Lower half of a toy drone's slide-in battery.
- Datum: middle of the lower front edge, y toward the tail.
- Bay: 28.4 wide. The battery slides in 65 deep on rails at x ±9; the bay's floor ends at y 55, and behind it the battery shows and should lie flush with the belly, 1.5 lower.
- Lid: meets this half at z 7 and is joined for good.
- Cell: 25 x 50 x 9, from y 13.3, underside at z 4. Nothing may press into it.
- Charging board: 25 x 10.6 x 0.8, centred at y 6.7, underside at z 7.5.
- Latch: a separate springy tongue, 10 wide, y 28.5 to 60.6, fixed at its front. It lets go at 5 N and must never reach the cell.
- 200,000 a year.

The cell must stay sealed from the latch and from fingers, so I keep the floor closed and put the latch outside it. Its recess has a roof at z 2.8 with 1 mm of plastic above, still 0.2 short of the cell. Pressed too hard, the latch meets that roof. Two 1.6 mm studs locate the latch at its fixed end, where it is glued.

I mould the case in ABS with 1.2 mm walls. Behind y 55.3 the floor drops by 1.5 to form a heel, flush with the belly, and the heel's edge gives the thumb something to pull.

Inside, two long ledges carry the cell at z 4. Short ribs carry the charging board at 7.5, and posts between the two keep them from sliding into each other. The rim has a tongue 0.55 thick and 0.8 high, which centres the lid and takes the lid's ridge in an ultrasonic weld.

CAD program (FreeCAD, mm):

```python
"""Battery case."""

import math
import FreeCAD as App
import Part
from FreeCAD import Vector

WALL, THIN, THICK, DRAFT = 1.1, 1.0, 1.2, 0.8
LEAD = 0.3
GATE_ROOM = 0.4
REAR_HINGE = (24.0, 30.7, 3.7)
REAR_Z = REAR_HINGE[2]
BELLY_Z = REAR_Z - WALL
BATTERY_AT = (0, -14, 4.1)
BATTERY_HALF, BATTERY_LENGTH, BATTERY_HEIGHT, BATTERY_SPLIT = 14, 65, 15, 7
BATTERY_TONGUE = 0.8
CELL_Y = 13.3
CELL_Z = 4
BAY_FLOOR_END = 41
HEEL_Y, HEEL_Z = BAY_FLOOR_END - BATTERY_AT[1] + 0.3, BELLY_Z - BATTERY_AT[2]
LATCH_HALF = 5
LATCH_FRONT = 28.5
LATCH_ROOT = 36
LATCH_TIP = 60.6
LATCH_WALL = 2.3
LATCH_ROOF = 2.8
LATCH_STUD = (2.5, 32)
CHARGE_BOARD, CHARGE_AT = (25, 10.6, 0.8), (0, 6.7, 7.5)


def outline(corners, z=0.0, inset=0.0):
    """A closed wire at height z through the corners (x, y) or (x, y, radius) of a rectangle, counterclockwise, moved in by inset."""
    points = [Vector(c[0], c[1], z) for c in corners]
    ways = [(b - a).normalize() for a, b in zip(points, points[1:] + points[:1])]
    edges, ends = [], []
    for k, corner in enumerate(corners):
        into, out = ways[k - 1], ways[k]
        inward = out - into
        point = points[k] + inward * inset
        if len(corner) < 3:
            ends.append((point, None, point))
            continue
        radius = max(corner[2] - inset, 0.2)
        middle = point + inward * (radius * (1 - math.sqrt(0.5)))
        ends.append((point - into * radius, middle, point + out * radius))
    for k, (start, middle, end) in enumerate(ends):
        if middle is not None:
            edges.append(Part.Arc(start, middle, end).toShape())
        edges.append(Part.LineSegment(end, ends[(k + 1) % len(ends)][0]).toShape())
    return Part.Wire(edges)


def prism(corners, z0, z1, draft=0.0, inset=0.0):
    """The outline at z0, drawn to z1 and narrowing by draft."""
    base = outline(corners, z0, inset)
    if not draft:
        return Part.Face(base).extrude(Vector(0, 0, z1 - z0))
    top = outline(corners, z1, inset + abs(z1 - z0) * math.tan(math.radians(draft)))
    return Part.makeLoft([base, top], True, True)


def block(x0, x1, y0, y1, z0, z1, draft=0.0):
    return prism([(x0, y0), (x1, y0), (x1, y1), (x0, y1)], z0, z1, draft)


def pin(at, d, z0, z1, lead=LEAD):
    """A pin that hangs from z0, whose tip at z1 has a lead-in."""
    plain = Part.makeCylinder(d / 2, z0 - z1, Vector(at[0], at[1], z1))
    return plain.makeChamfer(lead, [e for e in plain.Edges if abs(e.CenterOfMass.z - z1) < 1e-4])


def pair(*shapes):
    """The shapes, and their mirror images on the left."""
    return [*shapes, *(shape.mirror(Vector(0, 0, 0), Vector(1, 0, 0)) for shape in shapes)]


BATTERY_PLAN = [(-BATTERY_HALF, 0, 1.5), (BATTERY_HALF, 0, 1.5), (BATTERY_HALF, BATTERY_LENGTH, 2), (-BATTERY_HALF, BATTERY_LENGTH, 2)]
SOCKET_Z = CHARGE_AT[2] + CHARGE_BOARD[2]


def battery_half(z, inset=0.0):
    """From the split to the floor or the heel at z."""
    half = prism(BATTERY_PLAN, BATTERY_SPLIT, z + inset, DRAFT, inset)
    if inset:
        return half
    bottom = [e for e in half.Edges if abs(e.CenterOfMass.z - z) < 1e-4]
    if z < 0:
        return half.makeFillet(1.2, bottom)
    return half.makeChamfer(0.7, bottom)


def battery_tub(inset=0.0):
    """The lower half, with the heel that lies flush with the belly behind the bay's floor."""
    ahead = block(-20, 20, -1, HEEL_Y + inset, -5, 10)
    front = battery_half(0, inset).common(ahead)
    heel = battery_half(HEEL_Z, inset).cut(ahead)
    return front.fuse(heel).removeSplitter()


def battery_step():
    """The tongue on the case that locates the lid and is welded into it."""
    tongue = prism(BATTERY_PLAN, BATTERY_SPLIT, BATTERY_SPLIT + BATTERY_TONGUE, 0, THICK / 2 + 0.05)
    return tongue.cut(prism(BATTERY_PLAN, BATTERY_SPLIT, BATTERY_HEIGHT, 0, THICK))


def latch_recess(wider=0.0):
    """The latch lies outside the case's closed floor; the recess's roof stops it short of the cell."""
    half = LATCH_HALF + 0.4 + wider
    return [block(-half, half, LATCH_FRONT - 0.2 - GATE_ROOM - wider, LATCH_ROOT + 1, -2, LATCH_WALL + wider, DRAFT),
            block(-half, half, LATCH_ROOT - 0.1 - wider, LATCH_TIP + 0.4 + wider, -2, LATCH_ROOF + wider, DRAFT)]


case = battery_tub().cut(battery_tub(THICK))
case = case.fuse(battery_step()).removeSplitter()
case = case.multiFuse([room.common(battery_tub(THICK / 2)) for room in latch_recess(THIN)]).removeSplitter()
for room in latch_recess():
    case = case.cut(room)
case = case.multiFuse(pair(pin(LATCH_STUD, 1.6, LATCH_WALL, 0.1))).removeSplitter()
case = case.cut(Part.makeCone(0.8, 0.8 - 0.3 * math.tan(math.radians(30)), 0.3, Vector(0, BATTERY_LENGTH - 2.4, HEEL_Z - 0.1)))
# Ledges under the cell and the charging board, and posts that keep the two apart
case = case.multiFuse(pair(
    block(8.5, 9.5, CELL_Y + 1, HEEL_Y + 1, 0.5, CELL_Z),
    block(9.4, 10.6, 2.5, CELL_Y - 0.5, 0.5, CHARGE_AT[2], 0.55),
    block(8.8, 11.2, CHARGE_AT[1] + CHARGE_BOARD[1] / 2, CELL_Y - 0.1, 0.5, SOCKET_Z, 0.55))).removeSplitter()

result = case
Part.show(result)
```
